Please design the upright member on the free side of an oven door; we build 400 doors a year. The door is 250 mm square round a 191 mm square window. This member joins the top and bottom ones at 45°, and the section you choose will be used all round.

Datums are the door's front face, its outer edge and its mid-height. A bow handle up to 11 mm wide at its feet sits 15 mm in from the edge, on two M4 screws 86 mm apart, put in from behind. It is pulled with 50 N and may be pressed down with 150 N. A catch strike lies on the outer edge, held by two M3 screws from outside, 24 mm apart and 14 mm behind the face.

Inside, a floating glass pane comes forward to 8.3 mm behind the face. Blocks on its corners come within 2.3 mm of the outer edge, and a spring near each end presses on the member with 4.8 N. The door is wiped with alcohol.

The member frames the glass and takes the handle and strike. Folded sheet steel gives it a stiff channel without tooling at 400 a year. DC01 of 1.21 mm folds and welds easily, and is powder coated once the door is welded.

The face is 29.5 mm wide, from window to door edge. Between the bends it has 24.7 mm of flat, and the handle's 4.5 mm holes lie almost in its middle. The outer edge is folded back 21 mm, which leaves 4.9 mm of metal behind the strike's holes. These are 4.2 mm wide for M3 clinch nuts, because the sheet is too thin for a thread. Its inner side leaves about 1.1 mm to the corner blocks.

A 5 mm lip stiffens the window's edge and stays 3.3 mm from the glass at its foremost.

The ends are mitred. The outer fold stops 1.7 mm short of each corner, so that it doesn't run into the next member's edge before welding.

The model, in build123d:

```python
"""Handle rail."""

from build123d import *

T = 1.21
CLEAR_M4 = 4.5
CLINCH_M3 = 4.2
SIDES = (-1, 1)
DOOR = 250
WINDOW = 191
DOOR_Y = -8
DOOR_DEPTH = 21
DOOR_LIP = 5
HANDLE_X = 110
HANDLE_PITCH = 86
STRIKE_PITCH = 24
STRIKE_SCREW_Y = 6


def across(y):
    """A sketch plane at the given y, parallel to the door's outer edge and square to its face."""
    return Plane.XZ.offset(-y)


def folded(corners, t, radius=None):
    """Section of folded sheet. The corners run anticlockwise along its outside; the outer radius is 2 t unless given."""
    with BuildSketch() as section:
        with BuildLine():
            FilletPolyline(corners, radius=radius or 2 * t)
            offset(amount=t, side=Side.LEFT)
        make_face()
    return section.sketch


def pierced(plane, places, d, reach=3):
    """Round holes through the sheet that lies on the plane."""
    with BuildPart() as holes:
        with BuildSketch(plane), Locations(places):
            Circle(d / 2)
        extrude(amount=reach, both=True)
    return holes.part


def make_door_rail():
    """A mitred channel, drawn as the top one of four about the middle of the door's face."""
    outer, inner = DOOR / 2, WINDOW / 2
    end, lip = outer - 1.4 * T, inner + 2 * T  # square reliefs at the ends of both folds
    with BuildPart() as rail:
        with BuildSketch(Plane.YZ):
            add(folded([(outer, -DOOR_DEPTH), (outer, 0), (inner, 0), (inner, -DOOR_LIP)], T))
        extrude(amount=outer, both=True)
        with BuildSketch():
            Polygon((0, inner), (inner, inner), (inner, lip), (lip, lip), (end, end), (end, outer), (0, outer), align=None)
            mirror(about=Plane.YZ)
        extrude(amount=-DOOR_DEPTH, mode=Mode.INTERSECT)
    return rail.part


with BuildPart() as rail:
    add(make_door_rail())
    add(pierced(Plane.XY, [(s * HANDLE_PITCH / 2, HANDLE_X) for s in (-1, 1)], CLEAR_M4), mode=Mode.SUBTRACT)
    add(pierced(across(DOOR / 2), [(s * STRIKE_PITCH / 2, DOOR_Y - STRIKE_SCREW_Y) for s in SIDES], CLINCH_M3), mode=Mode.SUBTRACT)

result = rail.part
```
